Two depth cameras look out of the nose of a factory robot, and one part has to hold both. It stands on a level plate and is fixed at two M5 screw positions 44 mm apart across the robot. From the point midway between them, on the plate, the centre of each camera's back lies 77 mm to the side, 7 mm forward and 66 mm up. Each camera looks 28 degrees in toward the other's side and 18 degrees upward. Its long axis is nearly upright, the top leaning 12 degrees outward.

A camera measures 90 x 25 x 25 mm, weighs 75 g and has two M3 threads in its back, 45 mm apart on the long axis. The robot runs indoors over 10 mm floor joints. We need 1,000 a year.

The cameras' fields are joined, so the angle between them matters more than where the pair sits. I keep both on one piece: a foot with a wing at each side.

The compound angle looks as if it needs two bends, but the plane behind a camera cuts the foot's plane in one straight line. A single bend on that line does it. The line is turned 28 degrees from square across the robot, and the wing is folded up by 108 degrees, which gives toe-in and tilt together. The slanted fold also leans the wing some 8 degrees outward, so only the last 4 of the 12 degrees are cut into the flat outline.

Laser-cut and bent DC01 sheet, 2 mm thick, carries 75 g easily. Each bend is 24 mm wide with a 2 mm inside radius, and the wing runs about 94 mm from the bend to its tip. 75 mm of that lies behind the camera, enough for two 3.4 mm holes 45 mm apart. The foot has two 5.5 mm holes. Zinc plating protects it.

The part in CadQuery (millimetres):

```python
"""Camera bracket: a foot, and a wing on a slanted bend for each camera.

Drawn with its front toward +y, half a turn from the robot, whose directions the constants name.
The point midway between the foot's screws, on the plate, is (0, 334, 45)."""

import math
import cadquery as cq

RIGHT = (-1, 0, 0)
UP = cq.Vector(0, 0, 1)
SIDES = (1, -1)
CLEARANCE = {3: 3.4, 4: 4.5, 5: 5.5, 6: 6.6, 8: 9, 10: 11, 12: 13.5}
COVER_WALL = 3
NOSE_FOOT, NOSE_Y, NOSE_LEAN = 42, 392, 14  # the front nose leans back from its lower edge
CAMERA_X, CAMERA_RISE, CAMERA_ROLL, FACET_EDGE = 64, 82, 12, 14
CAMERA_TOE = 27  # the cameras look across each other, so their fields of 58 degrees add up to 112
BRACKET_T, PLATE_T = 2, 3

lean = math.radians(NOSE_LEAN)
NOSE = cq.Plane((0, NOSE_Y, NOSE_FOOT), RIGHT, (0, math.cos(lean), math.sin(lean)))
CAMERA_WINDOW = (
    cq.Location(NOSE)
    * cq.Location((-CAMERA_X, CAMERA_RISE, -FACET_EDGE * math.tan(math.radians(CAMERA_TOE))))
    * cq.Location((0, 0, 0), (0, 0, 1), 90 + CAMERA_ROLL)
    * cq.Location((0, 0, 0), (1, 0, 0), CAMERA_TOE)
)
FOOT_Z = 42
CAMERA_DEPTH = COVER_WALL + 1 + 25
CAMERA_SCREWS = [(s * 22.5, 0) for s in SIDES]

t, top, root_x, width = BRACKET_T, FOOT_Z + PLATE_T + BRACKET_T, 56, 24
back = cq.Plane(CAMERA_WINDOW * cq.Location((0, 0, -CAMERA_DEPTH - t)))
normal = back.zDir
onward = cq.Vector(normal.x, normal.y, 0).normalized()
across = onward.cross(UP)

# the bend's axis lies one thickness behind the wing and one above the foot
hinge_y = (normal.dot(back.origin) - t - normal.x * root_x - normal.z * (top + t)) / normal.y
hinge = cq.Vector(root_x, hinge_y, top + t)
outer, inner = (hinge + across * (s * width / 2) for s in SIDES)
heel, toe = outer - onward * 8, inner - onward * 3
root = [back.toLocalCoords(end) for end in (inner, outer)]

foot = (
    cq.Workplane("XY")
    .workplane(offset=top)
    .polyline([(0, 324), (50, 324), *[(p.x, p.y) for p in (heel, outer, inner, toe)], (0, toe.y)])
    .close()
    .extrude(-t)
    .edges(cq.selectors.NearestToPointSelector((50, 324, top - t / 2)))
    .fillet(4)
    .faces(">Z")
    .workplane(origin=(22, 334, top))
    .hole(CLEARANCE[5])
)

# a bend, one thickness in radius
bend = (
    cq.Workplane(cq.Plane(hinge, across, onward))
    .center(0, 1.5 * t)
    .rect(width, t)
    .revolve(90 + math.degrees(onward.getAngle(normal)), (0, -1.5 * t, 0), (1, -1.5 * t, 0))
)


def wing_corner(u, v):
    """Selects the wing's edge at that corner of its outline."""
    return cq.selectors.NearestToPointSelector(back.toWorldCoords((u, v, t / 2)).toTuple())


wing = (
    cq.Workplane(back)
    .polyline([*[(p.x, p.y) for p in root], (-30, 7), (30, 7), (30, -12)])
    .close()
    .extrude(t)
    .edges(wing_corner(-30, 7))
    .fillet(20)
    .edges(wing_corner(30, 7))
    .fillet(4)
    .edges(wing_corner(30, -12))
    .fillet(4)
)
camera_holes = cq.Workplane(back).pushPoints(CAMERA_SCREWS).circle(CLEARANCE[3] / 2).extrude(t)

result = foot.union(bend).union(wing).cut(camera_holes).mirror("YZ", union=True)
```
